Ten signal pins in a motor's encoder socket would slide back under the push of a plug; this piece backs them up, at about 100 °C and 12 V, in 10,000 motors a year. Taking the hood's floor as zero and outward as positive, the insert that holds the pins starts at 2.2 mm with a sleeve 17.55 mm outside and 15.15 mm inside, open to 10.2 mm, and sends three dogs, 118.6 degrees wide at the top and 38.6 at 130 and 230 degrees from it, back past this piece into the hood, whose floor is solid outside a 15.2 mm opening. The pins are evenly spaced on a 4.5 mm radius, the first 18 degrees from the top, with the rear of their collars at 9.4 mm and 1.5 mm crimp barrels behind.

A single round tower is enough, since low-voltage pins need no walls between them. It is 14.85 mm across at its foot, slides into the sleeve with 0.15 mm all round and stops at 9.25 mm, just short of the collars, so the pins can still shift to find their sockets.

Ten holes of 1.65 mm let the crimp barrels through and leave about 1.1 mm of plastic between neighbours. The middle carries nothing, so it is cored from the front with a 4.6 mm recess that avoids a thick lump in the moulding.

Behind the tower is a 2 mm plate, notched at the rim for the insert's dogs. The parts between the notches lie 0.2 mm off the hood's floor; a plug's push sets them down on it and passes into it, after the pins have given way by 0.35 mm at most. The material is glass-filled, flame-retardant polyamide, which stays stiff at 100 °C, and injection moulding gives all the holes in one shot.

The part in FreeCAD (millimetres):

```python
"""Encoder retainer. Its z runs outward from the hood's floor, and its x points to the top."""

import math
import FreeCAD as App
import Part
from FreeCAD import Vector

DRAFT = 1  # degrees, on moulded sides
GAP = 0.2  # clearance between faces that stay as cast or moulded
SEAT_X = -13.3
DOGS = ((0, 120), (130, 40), (230, 40))
INSERT_D = 18
INSERT_X = -26.5
INSERT_T, INSERT_WALL, RETAINER_T = 3, 1.2, 2
CONTACT_COLLAR, FLOAT = 0.8, 0.15  # the contacts float, to find their sockets
SIGNAL_PIN = (1, 2, 1.5)
SIGNAL_AT, SIGNAL_COUNT = 4.5, 10  # the encoder's contacts
SPIKE_D = 4.6


def polar(radius, degrees):
    return radius * math.cos(math.radians(degrees)), radius * math.sin(math.radians(degrees))


INSERT_Z = SEAT_X - INSERT_X
SLEEVE_END_D = INSERT_D - GAP - 0.25
SLEEVE_BORE, SLEEVE_Z = SLEEVE_END_D - 2 * INSERT_WALL, GAP + RETAINER_T
DISC_FROM = INSERT_Z - INSERT_T
COLLAR_FROM = DISC_FROM - CONTACT_COLLAR
SIGNAL_WAYS = [polar(SIGNAL_AT, 360 * (k + 0.5) / SIGNAL_COUNT)[::-1] for k in range(SIGNAL_COUNT)]
ENCODER_PATTERN = [(way, SIGNAL_PIN) for way in SIGNAL_WAYS]


def foot_outline(z, inset=0):
    """The feet's outline at a height, with room for the insert's dogs, drawn in by the inset."""
    inner, outer = SLEEVE_BORE / 2 - FLOAT / 2 - inset, SLEEVE_END_D / 2 - inset
    inner_turn, outer_turn = (math.degrees(math.asin(inset / r)) for r in (inner, outer))

    def point(radius, degrees):
        return Vector(*polar(radius, degrees), z)

    edges = []
    for k, (middle, span) in enumerate(DOGS):
        start, end = middle - span / 2, middle + span / 2
        next_middle, next_span = DOGS[(k + 1) % len(DOGS)]
        next_start = next_middle - next_span / 2
        if next_start < end:
            next_start += 360
        a, b = point(outer, start - outer_turn), point(inner, start - inner_turn)
        c, d = point(inner, end + inner_turn), point(outer, end + outer_turn)
        e = point(outer, next_start - outer_turn)
        edges += [
            Part.LineSegment(a, b).toShape(),
            Part.Arc(b, point(inner, middle), c).toShape(),
            Part.LineSegment(c, d).toShape(),
            Part.Arc(d, point(outer, (end + next_start) / 2), e).toShape(),
        ]
    return Part.Wire(edges)


def contact_holes(pattern, which):
    """For the pins (0) or the crimp barrels (2)."""
    return [
        Part.makeCylinder((diameters[which] + FLOAT) / 2, DISC_FROM, Vector(up, side, 0))
        for (side, up), diameters in pattern
    ]


def contact_retainer(pattern):
    """Its towers fill the insert's rear chambers and hold the contacts' collars; its feet, between the dogs, come down on the hood under a plug's push."""
    inset = RETAINER_T * math.tan(math.radians(DRAFT))
    feet = Part.makeLoft([foot_outline(SLEEVE_Z - RETAINER_T, inset), foot_outline(SLEEVE_Z)], True, True)
    tower_r, tower_h = SLEEVE_BORE / 2 - FLOAT, COLLAR_FROM - FLOAT - SLEEVE_Z
    tower_end_r = tower_r - tower_h * math.tan(math.radians(0.6 * DRAFT))
    tower = Part.makeCone(tower_r, tower_end_r, tower_h, Vector(0, 0, SLEEVE_Z))
    return feet.fuse(tower).cut(contact_holes(pattern, 2))


spike = Part.makeCone(SPIKE_D / 2, (SPIKE_D + GAP) / 2, DISC_FROM - SLEEVE_Z, Vector(0, 0, SLEEVE_Z))
retainer = contact_retainer(ENCODER_PATTERN).cut(spike)

result = retainer
Part.show(result)
```
